To choose between clear and pulpy juice, the user of a citrus juicer turns this part under the fixed strainer. Heights are from the table, radii from the axis, in mm.
- The strainer's floor has its underside at 107.3. Its wall is 71.5 in radius there and leans out by 1.8 degrees.
- The strainer has 70 slots, 2 wide, in ten groups: arcs of 21 degrees and radius 34 to 64, about points 10 beside the axis. A 6 degree turn must narrow them to about 1.
- A collar in the strainer's middle rises to an edge at 122, from which this part can hang. Its bore has a radius of 23.3 at that edge and narrows to about 23.15 at 109.5, from where it opens downward at 45 degrees to 25.3 at the floor's underside.
- The stub of the strainer's moulding gate hangs under its floor at 29.5 radius, 12 degrees anticlockwise from the handle, seen from above.
- The strainer's rim roofs this part's wall: its underside is at 139 on the axis and rises by 5.5 degrees towards the handle. A spigot with a bore of 75.8 radius hangs 4 below it.
- The jug leaves room from 20.8 radius, where its central tube stands, to 76.9.
- Over the handle, a notch in the jug's wall has its floor at 136. Above it, a window in the strainer, radius 87 to 95.2 and topped at 152, has four notches 1.2 deep, 2 degrees apart.
- It must pull off by hand for washing.
- 200,000 a year.

I make this an outer basket that wraps the strainer with 0.3 mm of play. It is moulded in PP, which resists peel oil and bends without breaking. Walls and floor are 1.5 mm. Its slots copy the strainer's but are 6 degrees longer, so a turn changes their width and doesn't cover their ends.

A central sleeve carries three hooks, each 8 mm wide between slits. They hang on the collar's edge by 45 degree ramps, so a pull frees them. At its root each is 1.2 mm thick, and 1.6 mm deep with the sleeve's curve. Passing the collar bends each by up to 0.75 mm: 1.5 × 1.6 × 0.75/11.1² = 1.5% of strain, which PP bears.

The lever is an arm 5 mm wide and 2.4 mm thick that runs out through the jug's notch. Its knob stands 3.5 mm above the window. The arm is the spring: it lets the knob's rounded nose, with 35 degree flanks, tip inward and click from notch to notch.

CAD program (FreeCAD, mm):

```python
"""Shutter."""

import FreeCAD as App
import Part
from FreeCAD import Vector
from math import cos, hypot, radians, sin, tan

THIN = 1.5
DRAFT, PLAY = 0.6, 0.3
RIM_Z, RIM_SLOPE = 139, 5.5
BASKET_R, BASKET_Z, BASKET_LEAN, BASKET_EDGE, BASKET_GAP = 73.3, 105.5, 1.8, 4.5, 3
SLEEVE_R, COLLAR_TOP, SLEEVE_TOP = 23, 122, 125
FUNNEL_R, GATE_R, GATE_WAY = 24.6, 29.5, 12  # the mouth that finds the jug's tube, and the strainer's gate
HOOKS, HOOK_W, HOOK_OUT, HOOK_ROOT, HOOK_SLIT = 3, 8, 0.9, 111.5, 2.5
SLOT_W, SLOT_ARC, SLOT_RADII, SLOT_ASIDE, SLOT_GROUPS = 2, 21, range(34, 65, 5), 10, 10
KNOB_R = (90, 96.5)
KNOB_W = 3.4
KNOB_TOP = 155.5
NOTCH_FLANK, NOSE_R = 35, 0.7  # the lever's detent
ARM_R, ARM_W, ARM_Z = 97, 5, (138.3, 140.7)
SETTINGS = (-3, -1, 1, 3)  # the lever's angles, from coarse to fine
SEAM = 100.2  # turned faces start here, where a hook's window and slit open the sleeve

ORIGIN, X, Y, Z = Vector(0, 0, 0), Vector(1, 0, 0), Vector(0, 1, 0), Vector(0, 0, 1)


def slope(angle):
    return tan(radians(angle))


def polar(r, angle, start=(0, 0)):
    return start[0] + r * cos(radians(angle)), start[1] + r * sin(radians(angle))


SIEVE_Z, PULP_TURN = BASKET_Z + THIN + PLAY, SETTINGS[-1] - SETTINGS[0]


def outline(corners):
    """A polygon; a corner's third number is its radius."""
    points = [Vector(c[0], c[1], 0) for c in corners]
    count = len(points)
    bends = []
    for i, corner in enumerate(corners):
        point = points[i]
        if len(corner) < 3:
            bends.append([point])
            continue
        radius = corner[2]
        before = (points[i - 1] - point).normalize()
        after = (points[(i + 1) % count] - point).normalize()
        half = before.getAngle(after) / 2
        reach = radius / tan(half)
        middle = point + (before + after).normalize() * (radius / sin(half) - radius)
        bends.append([point + before * reach, middle, point + after * reach])
    edges = []
    for i, bend in enumerate(bends):
        if len(bend) == 3:
            edges.append(Part.Arc(*bend).toShape())
        edges.append(Part.LineSegment(bend[-1], bends[(i + 1) % count][0]).toShape())
    return Part.Wire(edges)


def upright(corners):
    """The face of an outline, stood up in the XZ plane."""
    return Part.Face(outline(corners)).rotated(ORIGIN, X, 90)


def spun(body, angle):
    return body.rotated(ORIGIN, Z, angle)


def turned(*corners):
    return spun(upright(corners), SEAM).revolve(ORIGIN, Z, 360)


def across(corners, half):
    """A side view, drawn out to both sides."""
    return upright(corners).translated(Vector(0, -half, 0)).extrude(Vector(0, 2 * half, 0))


def wedge(half, z, lean=DRAFT):
    """Two drafted sides, out from the axis along +x: 2 x half apart at height z, and wider above."""
    corners = [
        Vector(0, s * (half + h * slope(lean)), z + h) for s, h in ((1, -50), (1, 50), (-1, 50), (-1, -50))
    ]
    return Part.Face(Part.makePolygon(corners + corners[:1])).extrude(Vector(200, 0, 0))


def post(d, root, tip):
    """A drafted round post or core pin, d across at its root."""
    return turned((0, root), (d / 2, root), (d / 2 - abs(tip - root) * slope(DRAFT), tip), (0, tip))


def slots(longer=0):
    """Arcs about a point beside the axis: a turn of the shutter narrows each evenly, from 2 to 1. The shutter's are longer by that turn."""
    holes = []
    for group in range(SLOT_GROUPS):
        turn = group * 360 / SLOT_GROUPS
        centre = polar(SLOT_ASIDE, turn - 90)
        first, last = turn - SLOT_ARC / 2 - longer, turn + SLOT_ARC / 2
        middle = (first + last) / 2
        for r in SLOT_RADII:
            inner, outer = r - SLOT_W / 2, r + SLOT_W / 2
            points = [
                polar(inner, first, centre),
                polar(inner, middle, centre),
                polar(inner, last, centre),
                polar(SLOT_W / 2, last + 90, polar(r, last, centre)),
                polar(outer, last, centre),
                polar(outer, middle, centre),
                polar(outer, first, centre),
                polar(SLOT_W / 2, first - 90, polar(r, first, centre)),
            ]
            points = [Vector(x, y, BASKET_Z - 1) for x, y in points]
            arcs = [Part.Arc(points[i], points[i + 1], points[(i + 2) % 8]).toShape() for i in (0, 2, 4, 6)]
            holes.append(Part.Face(Part.Wire(arcs)).extrude(Vector(0, 0, 3)))
    return Part.makeCompound(holes)


def funnel(out):
    """The 45 degree mouth under the basket's centre, or a cone that lies further out."""
    r = FUNNEL_R + out * hypot(1, 1)
    return turned((0, BASKET_Z), (r, BASKET_Z), (r - 5, BASKET_Z + 5), (0, BASKET_Z + 5))


def basket(inset):
    """The solid outer basket, or what lies inside a wall of inset."""
    top = RIM_Z + 15
    r, z = BASKET_R - inset, BASKET_Z + inset
    return turned((0, z), (r, z, max(BASKET_EDGE - inset, 1)), (r + (top - z) * slope(BASKET_LEAN), top), (0, top))


def hook_rooms():
    """The opening in the shutter's floor under a hook, and the slits that let the hook spring."""
    tip = COLLAR_TOP + HOOK_OUT - PLAY
    window = turned(
        (SLEEVE_R - 0.3, BASKET_Z), (SLEEVE_R + 2.2, BASKET_Z), (SLEEVE_R + 1.9, tip), (SLEEVE_R - 0.15, tip)
    ).common(wedge(HOOK_W / 2 + 0.2, tip, -DRAFT))
    room = Part.makeBox(
        4.5, 2 * HOOK_SLIT, SLEEVE_TOP + 1 - HOOK_ROOT, Vector(SLEEVE_R - 1 - 4.5 / 2, -HOOK_SLIT, HOOK_ROOT)
    )
    slit = wedge(HOOK_SLIT / 2, HOOK_ROOT).common(room)
    aside = Vector(0, (HOOK_W + HOOK_SLIT) / 2, 0)
    slits = Part.makeCompound([slit.translated(aside), slit.translated(aside * -1)])
    return window, slits


window, slits = hook_rooms()

# the knob, whose nose clicks from notch to notch
sections = []
for z in (ARM_Z[1], KNOB_TOP + 1):
    lean = (z - ARM_Z[1]) * slope(DRAFT)
    back, nose, y = KNOB_R[0] + lean, KNOB_R[1] - lean / cos(radians(NOTCH_FLANK)), KNOB_W / 2 - lean
    cheek = nose - y * slope(NOTCH_FLANK)
    section = outline([(back, -y, y - 0.3), (cheek, -y), (nose, 0, NOSE_R - lean), (cheek, y), (back, y, y - 0.3)])
    sections.append(section.translated(Vector(0, 0, z)))
back, nose = KNOB_R[0] - 0.1, KNOB_R[1]
arm = (
    Part.makeLoft(sections, True, True)
    .common(across([(back, ARM_Z[1]), (nose, ARM_Z[1]), (nose, KNOB_TOP, 3), (back, KNOB_TOP, 3)], ARM_W))
    .fuse(across([(BASKET_R - 1, ARM_Z[0]), (ARM_R, ARM_Z[0]), (ARM_R, ARM_Z[1]), (BASKET_R - 1, ARM_Z[1])], ARM_W / 2))
)

# it hangs on a 45 degree ramp, so that the shutter pulls off for washing
r, low, tip = SLEEVE_R - 0.5, COLLAR_TOP - PLAY - 0.5, COLLAR_TOP + HOOK_OUT - PLAY
hook = turned(
    (r, low), (SLEEVE_R + HOOK_OUT, tip), (SLEEVE_R + HOOK_OUT, tip + 0.3), (r + 0.3, SLEEVE_TOP), (r, SLEEVE_TOP)
).common(
    Part.makeBox(HOOK_W, HOOK_W, HOOK_W, Vector(SLEEVE_R - HOOK_W / 2, -HOOK_W / 2, COLLAR_TOP - HOOK_W / 2))
)

above_rim = (
    Part.makeBox(400, 400, 50, Vector(-200, -200, -BASKET_GAP))
    .rotated(ORIGIN, Y, -RIM_SLOPE)
    .translated(Vector(0, 0, RIM_Z))
)
arm_gap = Part.makeBox(10, 2 * ARM_W, 10, Vector(BASKET_R - 5, -ARM_W, ARM_Z[1]))
shutter = (
    basket(0)
    .cut(above_rim)
    .cut(spun(arm_gap, SETTINGS[0]))
    .fuse(spun(arm, SETTINGS[0]))
    .cut(basket(THIN))
    .fuse(post(2 * SLEEVE_R + 0.1, BASKET_Z + 1, SLEEVE_TOP))  # sleeve with snap hooks
    .fuse(funnel(THIN))
    .removeSplitter()
)
for i in range(HOOKS):
    angle = 90 + i * 360 / HOOKS
    shutter = shutter.cut(spun(window, angle)).fuse(spun(hook, angle)).cut(spun(slits, angle))
shutter = (
    shutter.cut(post(2 * (SLEEVE_R - THIN + 0.1), BASKET_Z, SLEEVE_TOP))
    .cut(funnel(0))
    .removeSplitter()
    .cut(slots(PULP_TURN))
)

# room for the stub of the strainer's gate
gate_x, gate_y = polar(GATE_R, GATE_WAY - PULP_TURN / 2)
gate_room = Part.makeCylinder(7 / 2, SIEVE_Z - BASKET_Z, Vector(gate_x, gate_y, BASKET_Z))

result = shutter.cut(gate_room).removeSplitter()
Part.show(result)
```
